- Needed: 600 a year, one for each folding knife. It is the hinge on which the blade turns, and it joins the handle's two sides at the front.
- Datum: middle of the blade's channel, z along the hinge, mm. The liners' inner faces are at z = -1.4 and +1.4.
- Liners: 1 thick, with 4 H7 holes. Beyond each is a socket, 4.2 wide and 0.7 deep.
- Blade: 5 H7 bore, 2.29 thick within 0.01. Two washers, 5.1 bore, each 0.25 thick within 0.01.
- An M2.5 screw enters from each end by 2.6. The lower one is tightened hard. The upper one must be able to set the blade's side play to 0.01, and take up wear later.
- It must not turn with the blade or the screws.
- Load: about 610 N across the hinge in a hard cut.
- Sweat, juice and rinsing.

The two screws have different jobs, so the two ends differ. The lower shoulder sits on its liner at z = -1.4, and the lower screw clamps against it. The upper shoulder stops at z = 1.3. The journal is thus 2.70 mm long against 2.79 mm of blade and washers, so the upper screw always closes on the washers, with 0.09 mm left for wear.

The journal is 4.97 mm in diameter, a running fit in the blade. The upper spigot, 3.97 mm, slides in its liner. The lower one, 4.04 mm, is pressed in and keeps the barrel from turning. Both ends reach 0.5 mm past the liners, inside the sockets, and have 0.3 mm chamfers to lead them in.

An M2.5 thread right through takes both screws and leaves 0.6 mm between their tips. The upper spigot keeps 7.5 mm² round the thread: 305 / 7.5 = 41 MPa in shear.

I turn it from stainless 303 bar, which cuts and taps cleanly, with journal, shoulders and thread in one chucking.

CAD program (FreeCAD, mm):

```python
"""Pivot barrel."""

import FreeCAD as App
import Part
from FreeCAD import Vector

spring_t = 2.8
take_up = 0.1  # the barrel's upper shoulder stands so far clear of its liner
pivot_d, pivot_play = 5, 0.03  # H7 hole in the blade
spigot_d, spigot_l, spigot_press = 4, 1.5, 0.04  # H7 holes in the liners; tight in the lower one, so that it can't turn
thread_d = 2.5
end_chamfer = 0.3
journal_l = spring_t - take_up
end_z = spring_t / 2 + spigot_l

# Carries the blade and both washers on its journal, and takes both screws
journal = Part.makeCylinder((pivot_d - pivot_play) / 2, journal_l, Vector(0, 0, -spring_t / 2))
upper_spigot = Part.makeCylinder(
    (spigot_d - pivot_play) / 2, spigot_l + take_up, Vector(0, 0, journal_l - spring_t / 2)
)
lower_spigot = Part.makeCylinder((spigot_d + spigot_press) / 2, spigot_l, Vector(0, 0, -end_z))
barrel = journal.multiFuse([upper_spigot, lower_spigot])

end_edges = [e for e in barrel.Edges if abs(abs(e.CenterOfMass.z) - end_z) < 1e-4]
barrel = barrel.makeChamfer(end_chamfer, end_edges)
barrel = barrel.cut(Part.makeCylinder(thread_d / 2, 2 * end_z + 2, Vector(0, 0, -end_z - 1)))

result = barrel
Part.show(result)
```
